Pupils change this quadcopter's battery pack by hand; the part is the pack's upper shell and holds it on the frame. Datum: centre of the pack's seat on the frame plate, x lengthwise.

- Plate: 3.5 mm thick, with openings 10.6 wide from x = ±29.7 to ±33. Windows for a rubber band, on both sides, leave 35.4 mm of width.
- Release: no tools, at most 10 N from each of two fingers, and lifted in the same grip.
- Pack floor, bonded in: x -21 to 30, y ±15.9, walls up to z = 3; its end wall at x = 30 rises to the roof, with a gap 22 wide and 2.3 high at the top for air.
- Cells: top at z = 14.3, including their 0.3 mm glass-epoxy cover, with 2 mm above to swell into; gas must escape.
- Tab board: x -19.6 to -18.8, 30 wide, to z = 16.
- Socket board: top at z = 4, x -30.4 to -21.3, y -9.6 to 15.7. It carries an XT60 that joins and parts as the pack goes on and off. Plugging in pushes it upward.
- An 80 g box rides on top. The pack itself may stand at most 23 mm above its seat.
- 120 a year, no tooling.

The latches should release where the fingers already hold the pack, so the end walls are the buttons. Slits 0.5 mm wide free each wall at both sides up to z = 15.3, and it hinges from the roof. A hook 10 mm wide hangs from it through the plate and catches 0.2 mm below. Its barb overlaps the opening's edge by 1.1 mm, and the pack's floor behind it leaves at least 1.5 mm to draw it in. I estimate 8 N a side, to be tested.

Lifting in that grip takes more than smooth walls. They would give only friction, about 2 x 10 N x 0.5 = 10 N, while a new XT60 commonly takes 20 N or more to part. So each end wall has a finger ledge across its middle, 20 mm wide, 2 thick and 1.5 proud, with its underside at z = 10. The pinch must be tested with the plug in, as the pull on the ledge works against it.

That hinge must flex at every change, so the shell is PA12. Sintering makes slits, hooks and ribs in one piece without tooling.

The case is 70 x 34 x 17.5 mm, 73 long over the ledges, with end walls of 1.8, sides of 1 and a roof of 1.2 mm. The inside is 16.3 high, which gives the cells their 2 mm. A slot of 37 x 4.5 mm in the roof vents them. Where the box covers it, gas leaves mainly over the floor's end wall and by the two slits there, 2 x 0.5 x 15.3 = 15 mm². The other two lie behind the tab board, which leaves only 0.3 mm open under the roof.

Ribs down to z = 4 stand over the socket board and take the plug's push; others back the tab board and the floor's end wall.

CAD program (CadQuery, mm):

```python
"""Battery case. Pinched low on its two end walls, an estimated 8 N each, it unlatches; the finger ledges on them lift it off in the same grip."""

import cadquery as cq

UP = (True, True, False)
FOOT_H = 8
BASE_T = 4
BAY_H = 20
TOP_T = 3.5
Z_ARM = FOOT_H
Z_BASE = Z_ARM - BASE_T
Z_TOP = Z_ARM + BAY_H
Z_DECK = Z_TOP + TOP_T
BOSS_TOP = 3.6
LEAD_IN = 0.3
BOARD_T = 1.6
SPACER_T = 0.5
Z_PDB = Z_BASE + BOSS_TOP + SPACER_T
Z_PILLAR = Z_PDB + BOARD_T
XT_X = -25.5
XT_L = 15.6
XT_MALE_H = 16
XT_FEMALE_H = 7.7
Z_SOCKET = Z_PILLAR + XT_MALE_H + 0.5  # the pack seats on the plate before the plug bottoms
CASE_L, CASE_W, CASE_H, CASE_CORNER, CASE_EDGE = 70, 34, 17.5, 5, 1
SLOT_L, SLOT_W = 37, 4.5
ROOF_T, SIDE_T, END_T, FLOOR_PLAY = 1.2, 1, 1.8, 0.1
SLIT_W, SLIT_TOP = 0.5, 15.3  # the seams at the corners free each end wall as a press pad
LEDGE_W, LEDGE_T, LEDGE_OUT, LEDGE_Z = 20, 2, 1.5, 10  # finger ledges on the press pads, to pull the XT60 apart
LATCH_X, LATCH_T, LATCH_W, LATCH_BARB, LATCH_PLAY = 32.9, 1.3, 10, 1.2, 0.2
LATCH_TIP = 4
LATCH_TAPER = 1.5
LATCH_GUSSET = 5.5
CELL_L = 48
CELL_W = 30
TAB_BOARD_T = 0.8
SOLDER_ROOM = 0.6
BELLY_TO = 30
BELLY_WALL = 0.8
FLOAT = 0.3
PH_Y = 11.5
PH_W = 4.5
CELL_FROM = BELLY_TO - BELLY_WALL - CELL_L
TAB_FACE = CELL_FROM - TAB_BOARD_T
BELLY_FROM = TAB_FACE - SOLDER_ROOM - BELLY_WALL
CARRIER_Z = Z_SOCKET + XT_FEMALE_H - Z_DECK
CARRIER_TOP = CARRIER_Z + BOARD_T


def span(x0, x1, y0, y1, z=0.0):
    """A rectangle between those lines."""
    return cq.Workplane("XY", origin=((x0 + x1) / 2, (y0 + y1) / 2, z)).rect(abs(x1 - x0), abs(y1 - y0))


def case_inside(height):
    x, y = CASE_L / 2 - END_T, CASE_W / 2 - SIDE_T
    return span(-x, x, -y, y).extrude(height).edges("|Z").fillet(CASE_CORNER - SIDE_T)


def latch():
    """Hangs from an end wall, through the top plate, and hooks under its rim."""
    wall, back, catch = CASE_L / 2 - END_T, LATCH_X - LATCH_T, -TOP_T - LATCH_PLAY
    tip, half = catch - LATCH_TIP, LATCH_W / 2
    hook = (
        cq.Workplane("XZ")
        .polyline([(wall, LATCH_GUSSET), (back, LATCH_T), (back, tip + 1), (back + LEAD_IN, tip), (back + 0.9, tip), (LATCH_X + LATCH_BARB, catch - 0.6), (LATCH_X + LATCH_BARB, catch),
                   (LATCH_X, catch), (LATCH_X, 0), (wall, 0)])
        .close()
        .extrude(half, both=True)
    )
    outline = (
        cq.Workplane("YZ")
        .polyline([(half - LATCH_TAPER, tip), (half, catch - 0.6), (half, LATCH_GUSSET), (-half, LATCH_GUSSET), (-half, catch - 0.6), (LATCH_TAPER - half, tip)])
        .close()
        .extrude(CASE_L)
    )
    return hook.intersect(outline)


inside, side = CASE_H - ROOF_T, CASE_W / 2 - SIDE_T
case = (
    cq.Workplane("XY")
    .box(CASE_L, CASE_W, CASE_H, centered=UP)
    .edges("|Z").fillet(CASE_CORNER)
    .faces(">Z").edges().fillet(CASE_EDGE)
)

# both finger ledges; the inside is cut out of them next
ledges = (
    cq.Workplane("XY", origin=(0, 0, LEDGE_Z))
    .box(CASE_L + 2 * LEDGE_OUT, LEDGE_W, LEDGE_T, centered=UP)
    .edges("|Z").fillet(CASE_EDGE)
)
case = case.union(ledges).cut(case_inside(inside))

# the slot is the pack's vent, and its floor is the cells' cover
case = case.cut(cq.Workplane("XY", origin=(0, 0, CASE_H)).slot2D(SLOT_L, SLOT_W).extrude(-ROOF_T))

slits = (
    cq.Workplane("XY")
    .rarray(CASE_L, CASE_W - 2 * CASE_CORNER - SLIT_W, 2, 2)
    .rect(4 * END_T, SLIT_W)
    .extrude(SLIT_TOP)
)
case = case.cut(slits)

hook = latch()
case = case.union(hook).union(hook.rotate((0, 0, 0), (0, 0, 1), 180))

# ribs behind the floor's end wall
rib = span(BELLY_TO + FLOOR_PLAY, CASE_L / 2 - END_T, side - 3, side - 2).extrude(inside)
case = case.union(rib).union(rib.mirror("XZ"))

# ribs that stop the tab board and take the push of the plug
rib_h = inside - CARRIER_TOP
rib = span(BELLY_FROM + FLOAT, TAB_FACE - FLOOR_PLAY, CELL_W / 2 - 1.2, side, CARRIER_TOP).extrude(rib_h)
case = (
    case.union(rib)
    .union(rib.mirror("XZ"))
    .union(span(XT_X - 0.8, XT_X + 0.8, -side, -XT_L / 2 + 0.8, CARRIER_TOP).extrude(rib_h))
    .union(span(XT_X - 0.8, XT_X + 0.8, PH_Y + PH_W / 2, side, CARRIER_TOP).extrude(rib_h))
)

result = case
```
